We need the skin panel for the upper right side of the cabin, behind the door. Axes: x right from the middle, y forward from mid-wheelbase, z up from the ground.

The outside follows the same section all along: a flank of radius 1,100 about x = -288, z = 1,690, then a tangent shoulder of radius 346 about x = 464.9, z = 1,731.5. Neighbouring panels meet it at x = 570 on the roof, z = 1,430 below and y = -1,462 behind. At the door its seam is y = 122, and the door's own starts at y = 125, so that it can swing. Steel hoops behind it carry the loads.

Screws pass through square to the skin: M8 for a handle at y = -1,445, z = 1,505 and 1,640, and M8 for a light bar at y = 104, where the skin faces 46° upward. A cable bush needs 8 mm at y = 74, facing 34.5° upward. Desert sun, 12 a year.

Twelve panels a year won't pay for a press tool or an injection mould, and the skin only has to close the cabin, since the hoops take handle and light bar. So it is 5 mm ABS, thermoformed over one simple mould, trimmed, painted and bonded to the hoops.

The shape leaves the mould sideways. Its steepest place is the roof edge at x = 570, where the skin still has about 18° of draft, so nothing catches.

Each edge is trimmed 0.1 mm inside its seam. That gives a neat 0.2 mm joint to the fixed panels and 3.2 mm to the door, which needs it to swing, but no room for the plastic to grow in the sun: over 1.58 m and 40 K it wants about 5 mm more than the steel behind it. The adhesive has to hold that back, and I want it tried on the first vehicle.

The holes are drilled after forming, square to the skin: 9 mm for the three M8 screws and 8 mm for the bush.

The part in build123d (millimetres):

```python
"""Right upper quarter."""

import functools
import math
from build123d import *

Y = Vector(0, 1, 0)
CLEAR = {3: 3.4, 4: 4.5, 5: 5.5, 6: 6.6, 8: 9, 10: 11, 12: 13.5, 16: 16.5}  # clearance holes
WAIST, TAIL = (2117, 3100, 346, 812, 1690, 1100), (2068, 6000, 100, 630, 1725, 1000)
NOSE = (1500, 2200, 160, 620, 1240, 700)
SKIN = 5
BOND = 0.15
TRIM = 0.1
FLOOR_Z = 930
TAIL_FLOOR_Z = 1160
TAIL_Y, NOSE_Y, DOOR_Y, SCREEN_Y = (-1462, -2124), (1058, 2346), 122, (1400, 2000)
SKIRT_END, SKIRT_Z = -1950, 1310
ROOF_SEAM, WAIST_Z, TAIL_SEAM_Z, TAIL_ROOF_Z, SILL_Z, DOOR_GAP = 570, 1430, 1690, 1960, 1130, 3
FRAME_T = 6
GATE_FRAME_T = 4
GATE_GAP = 14
GATE_FRAME_Y = TAIL_Y[1] - FRAME_T - GATE_GAP
GATE_RIM_Y, GATE_UPPER_Y, GATE_LOWER_Y, GATE_STEP_Z, GATE_LOW, GATE_TAPER, PANEL_HALF = GATE_FRAME_Y - GATE_FRAME_T, -2190, -2215, (1772, 1797), 1266, 22, 380
BAR_Y = 104
BAR_SLOPE = 44
HANDLE_Y = -1445
HANDLE_Z = (1640, 1505)


def figure(corners, mode=Mode.ADD):
    """A closed outline in the open sketch; a corner (x, y, r) is rounded."""
    face = Face(Wire.make_polygon([c[:2] for c in corners]))
    for x, y, r in (c for c in corners if len(c) > 2):
        face = face.fillet_2d(r, [face.vertices().sort_by_distance((x, y, 0))[0]])
    add(face if face.normal_at().Z > 0 else -face, mode=mode)


def block(xs, ys, zs, mode=Mode.ADD, r=0):
    """A box between those bounds in the open part, its upright edges rounded by r."""
    box = Solid.make_box(*(abs(b - a) for a, b in (xs, ys, zs)), Plane((min(xs), min(ys), min(zs))))
    add(box.fillet(r, box.edges().filter_by(Axis.Z)) if r else box, mode=mode)


def rod(d, start, way, length, mode=Mode.ADD):
    add(Solid.make_cylinder(d / 2, length, Plane(start, z_dir=way)), mode=mode)


def arcs(section):
    """Centre (x, z), radius, and first and last angle of roof, shoulder and flank."""
    top, roof_r, shoulder_r, half, wide_z, flank_r = section
    roof, flank = Vector(0, top - roof_r), Vector(half - flank_r, wide_z)
    a, b, d = roof_r - shoulder_r, flank_r - shoulder_r, (flank - roof).length
    along, way = (a * a - b * b + d * d) / (2 * d), (flank - roof) / d
    shoulder = roof + way * along + Vector(way.Y, -way.X) * math.sqrt(a * a - along * along)
    first, second = (math.atan2((shoulder - c).Y, (shoulder - c).X) for c in (roof, flank))
    return [(roof, roof_r, math.pi / 2, first), (shoulder, shoulder_r, first, second), (flank, flank_r, second, -math.pi / 2)]


def on_skin(angle, depth=0, y=0, section=WAIST):
    """The point that lies so deep under the skin where its normal rises at that angle."""
    centre, r = next((c, r) for c, r, _, last in arcs(section) if angle >= last - 1e-9)
    return Vector(centre.X + (r - depth) * math.cos(angle), y, centre.Y + (r - depth) * math.sin(angle))


def normal(angle):
    return Vector(math.cos(angle), 0, math.sin(angle))


def flank_angle(z, depth=0, section=WAIST):
    return math.asin((z - section[4]) / (section[5] - depth))


def stations(section, low):
    _, (_, _, first, second), _ = arcs(section)
    last = flank_angle(low, 0, section)
    return [math.pi / 2, first, (first + second) / 2, second, (second + last) / 2, last]


def closed_outline(half):
    other = [Vector(-p.X, p.Y, p.Z) for p in half]
    bows = [half[5:2:-1], half[3:0:-1], (half[1], half[0], other[1]), other[1:4], other[3:6]]
    return Wire([*(Edge.make_three_point_arc(*bow) for bow in bows), Edge.make_line(other[5], half[5])])


def section_face(section, depth, low):
    """The section so deep under the skin and cut off at that height, drawn as (x, z)."""
    half = [on_skin(a, depth, 0, section) for a in stations(section, low)[:5] + [flank_angle(low, depth, section)]]
    return Face(closed_outline([Vector(p.X, p.Z) for p in half]))


def blended(end, ys, y):
    share = ((y - ys[0]) / (ys[1] - ys[0])) ** 2
    return [a + (b - a) * share for a, b in zip(WAIST, end)]


@functools.cache
def fairing(end, ys, low, depth):
    """The solid that lies so deep under the skin of nose or tail; it runs a little past both ends."""
    wires = []
    for y in (ys[0] + (ys[1] - ys[0]) * (0.135 * k - 0.04) for k in range(9)):
        here, ahead, half = blended(end, ys, y), blended(end, ys, y + 1), []
        for a, b in zip(stations(here, low), stations(ahead, low)):
            slope = (on_skin(b, 0, 0, ahead) - on_skin(a, 0, 0, here)).dot(normal(a))
            half.append(on_skin(a, depth * math.hypot(1, slope), y, here))
        wires.append(closed_outline(half))
    return Solid.make_loft(wires)


def nose(depth):
    return fairing(NOSE, NOSE_Y, FLOOR_Z - 50, depth)


def tail(depth):
    return fairing(TAIL, TAIL_Y, TAIL_FLOOR_Z - 50, depth)


@functools.cache
def cabin(depth):
    return Solid.extrude(Plane.XZ.offset(-NOSE_Y[0] - 100) * section_face(WAIST, depth, FLOOR_Z - 50), Y * -2800)


@functools.cache
def gate(depth):
    """The tailgate's body: a bevelled cap whose upper face is set in."""
    rim = section_face(TAIL, depth / math.cos(math.radians(GATE_TAPER)), GATE_LOW + depth / math.cos(math.radians(GATE_TAPER)))
    rim = rim.fillet_2d(40 - depth / math.cos(math.radians(GATE_TAPER)), rim.vertices().group_by(Axis.Y)[0])
    slide = depth * math.tan(math.pi / 8)
    with BuildPart() as body:
        extrude(Plane.XZ.offset(-GATE_RIM_Y) * (rim if rim.normal_at().Z > 0 else -rim), 80, taper=GATE_TAPER)
        with BuildSketch(Plane.YZ):
            figure([(GATE_RIM_Y + 5, 1200), (GATE_RIM_Y + 5, 2100), (GATE_UPPER_Y + depth, 2100), (GATE_UPPER_Y + depth, GATE_STEP_Z[1] - slide, 16 + depth), (GATE_LOWER_Y + depth, GATE_STEP_Z[0] - slide, 22 - depth), (GATE_LOWER_Y + depth, 1200)])
        extrude(amount=700, both=True, mode=Mode.INTERSECT)
        sides = [f for f in body.faces() if f.bounding_box().max.Y > GATE_RIM_Y - 1]
        fronts = [f for f in body.faces() if f not in sides]
        fillet([e for f in fronts for e in f.edges() if any(e in side.edges() for side in sides)], 15 - depth)
    return body.part


def flare(depth):
    """The skirts lie on the tail's skin."""
    return tail(depth - SKIN - BOND)


FAR = 2500
PANELS = {
    "Roof": (cabin, (-ROOF_SEAM, ROOF_SEAM), (TAIL_Y[0], NOSE_Y[0]), (TAIL_ROOF_Z, FAR), "+Z"),
    "Upper quarter": (cabin, (ROOF_SEAM, FAR), (TAIL_Y[0], DOOR_Y), (WAIST_Z, FAR), "+X"),
    "Lower quarter": (cabin, (0, FAR), (TAIL_Y[0], DOOR_Y), (FLOOR_Z, WAIST_Z), "+X"),
    "Sill": (cabin, (0, FAR), (DOOR_Y, NOSE_Y[0]), (FLOOR_Z, SILL_Z), "+X"),
    "Door window": (cabin, (ROOF_SEAM + 2 * DOOR_GAP, FAR), (DOOR_Y + DOOR_GAP, NOSE_Y[0] - DOOR_GAP), (WAIST_Z, FAR), "+X"),
    "Door skin": (cabin, (0, FAR), (DOOR_Y + DOOR_GAP, NOSE_Y[0] - DOOR_GAP), (SILL_Z + DOOR_GAP, WAIST_Z), "+X"),
    "Tail roof": (tail, (-FAR, FAR), TAIL_Y[::-1], (TAIL_ROOF_Z, FAR), "+Z"),
    "Upper tail": (tail, (0, FAR), TAIL_Y[::-1], (TAIL_SEAM_Z, TAIL_ROOF_Z), "+X"),
    "Lower tail": (tail, (0, FAR), TAIL_Y[::-1], (TAIL_FLOOR_Z, TAIL_SEAM_Z), "+X"),
    "Skirt": (flare, (0, FAR), (SKIRT_END, TAIL_Y[0]), (TAIL_FLOOR_Z, SKIRT_Z), "+X"),
    "Brow": (nose, (-ROOF_SEAM, ROOF_SEAM), (NOSE_Y[0], SCREEN_Y[0]), (WAIST_Z, FAR), "+Z"),
    "Windscreen": (nose, (-ROOF_SEAM, ROOF_SEAM), SCREEN_Y, (WAIST_Z, FAR), "+Z"),
    "Bonnet": (nose, (-ROOF_SEAM, ROOF_SEAM), (SCREEN_Y[1], NOSE_Y[1]), (1300, FAR), "+Z"),
    "Side glass": (nose, (ROOF_SEAM, FAR), NOSE_Y, (WAIST_Z, FAR), "+X"),
    "Nose side": (nose, (0, FAR), NOSE_Y, (FLOOR_Z, WAIST_Z), "+X"),
    "Gate panel": (gate, (-PANEL_HALF, PANEL_HALF), (-FAR, GATE_RIM_Y), (0, FAR), "-Y"),
    "Gate corner": (gate, (PANEL_HALF, FAR), (-FAR, GATE_RIM_Y), (0, FAR), "-Y"),
}
BAR_ANGLE = math.radians(90 - BAR_SLOPE)
LEAD_ANGLE, LEAD_Y = BAR_ANGLE - 0.2, BAR_Y - 30  # where the roof lamps' leads pass the skin
HANDLE_ANGLES = [flank_angle(z) for z in HANDLE_Z]
name = "Upper quarter"
holes = [*((CLEAR[8], on_skin(a, 0, HANDLE_Y), normal(a)) for a in HANDLE_ANGLES), (CLEAR[8], on_skin(BAR_ANGLE, 0, BAR_Y), normal(BAR_ANGLE)), (8, on_skin(LEAD_ANGLE, 0, LEAD_Y), normal(LEAD_ANGLE))]

body, *box, _ = PANELS[name]
with BuildPart() as part:
    add(body(0))
    block(*((low + TRIM, high - TRIM) for low, high in box), Mode.INTERSECT)
    add(body(SKIN), mode=Mode.SUBTRACT)
    for d, point, axis in holes:
        rod(d, point - axis * 25, axis, 50, Mode.SUBTRACT)

result = part.part
```
